- This piece joins a belt retractor's spool to its rewind spring, and turns up to ten times each way whenever the belt is used.
- Datum: the spool's axis and the inner face of the spring case's floor.
- Spool: a flat tang, 7.5 x 3.5 mm, comes through the floor and ends 7 mm past it.
- Case: floor and lid are 10.6 mm apart, each with a 9.2 mm hole on the axis. The closed case is handled on its own, so the piece must not fall out.
- A film ring with a 13 mm bore lies against the lid.
- Spring: a band 10 mm wide and 0.25 mm thick. Its inner end bends in toward the axis on a 1.2 mm radius, and the tip stops 3.3 mm short of the axis. Seen from the lid, the band runs anticlockwise from there outward.
- Before fitting, a flat key through the lid's hole winds the spring.
- Torque: 137 N mm at most. No grease; some damp and dust.
- 50,000 a year.

The diameter is boxed in: more than 9.2 mm to stay captive behind the holes, less than 13 mm to turn inside the film ring. I take 12 mm. The length is 10.2 mm, which leaves 0.2 mm at each end.

It rubs on floor and lid without grease, so it is moulded in acetal. The load is small: 137 N mm at a radius of 6 mm is 23 N on the band's hook.

A flat hole of 7.8 x 3.8 mm runs right through. The tang fills its first 7 mm or so, and the rest takes the winding key. The band's slot is 1.2 mm wide and lies over the hole's broad side, where there is most material. It stops 3.2 mm from the axis and still leaves a 1.2 mm wall. One edge of its mouth is cut back so that the band can bend into it. Slot, hole and outside have half a degree of draft, so a plain two-part mould with a core pin makes it.

CAD program (FreeCAD, mm):

```python
"""Arbor. Captive between the case's floor and its lid. The band's inner end hooks into its slot, and the winding key into the end of its hole.

z runs along the spool's axis toward the lid, from the arbor's lower end, which stands 0.2 mm off the case's floor.
"""

import math

import FreeCAD as App
import Part
from FreeCAD import Vector

END_PLAY = 0.3
TANG_W = 7.5
TANG_T = 3.5
ARBOR_D, ARBOR_L, ARBOR_SLOT, ARBOR_ROOT = 12, 10.2, 1.2, 3.2
BAND_T = 0.25
HUB_DRAFT = 0.5

# What a drafted wall moves sideways over the arbor's length
flare = ARBOR_L * math.tan(math.radians(HUB_DRAFT))


def polygon(points):
    """A closed wire through the points."""
    return Part.makePolygon(points + points[:1])


def keyed_hub(diameter, length):
    """A hub that fits on a tang of the spool."""
    narrowing = length * math.tan(math.radians(HUB_DRAFT))

    # The hole has its nominal size at the top and is widest at the bottom
    x = (TANG_W + END_PLAY) / 2 + flare
    y = (TANG_T + END_PLAY) / 2 + flare
    corner = 0.5 + flare
    cx, cy = x - corner, y - corner

    # Two drafted bars cross in the hole, and quarter cones round its corners
    along = Part.Face(polygon([
        Vector(-x, -cy, 0),
        Vector(x, -cy, 0),
        Vector(x - narrowing, -cy, length),
        Vector(-x + narrowing, -cy, length),
    ])).extrude(Vector(0, 2 * cy, 0))
    across = Part.Face(polygon([
        Vector(-cx, -y, 0),
        Vector(-cx, y, 0),
        Vector(-cx, y - narrowing, length),
        Vector(-cx, -y + narrowing, length),
    ])).extrude(Vector(2 * cx, 0, 0))
    corners = []
    for px, py, angle in [(cx, cy, 0), (-cx, cy, 90), (-cx, -cy, 180), (cx, -cy, 270)]:
        cone = Part.makeCone(corner, corner - narrowing, length, Vector(0, 0, 0), Vector(0, 0, 1), 90)
        cone.Placement = App.Placement(Vector(px, py, 0), App.Rotation(Vector(0, 0, 1), angle))
        corners.append(cone)
    tang = along.multiFuse([across] + corners).removeSplitter()

    return Part.makeCone(diameter / 2, diameter / 2 - narrowing, length).cut(tang)


r, face, back = ARBOR_D / 2, BAND_T / 2, BAND_T / 2 - ARBOR_SLOT
slot = [(back, -ARBOR_ROOT), (face, -ARBOR_ROOT), (face, 1 - r), (ARBOR_SLOT, -r - 0.3), (back, -r - 0.3)]

# The slot widens towards the top; its outer end stays clear of the hub
lean = math.atan2(ARBOR_SLOT - face, 1.3)
slot_top = [
    (back - flare, -ARBOR_ROOT + flare),
    (face + flare, -ARBOR_ROOT + flare),
    (face + flare, 1 - r + flare * math.tan(lean / 2)),
    (ARBOR_SLOT + flare / math.cos(lean), -r - 0.3),
    (back - flare, -r - 0.3),
]
slot_cutter = Part.makeLoft(
    [
        polygon([Vector(x, y, 0) for x, y in slot]),
        polygon([Vector(x, y, ARBOR_L) for x, y in slot_top]),
    ],
    True,  # solid
    True,  # ruled
)

result = keyed_hub(ARBOR_D, ARBOR_L).cut(slot_cutter)
Part.show(result)
```
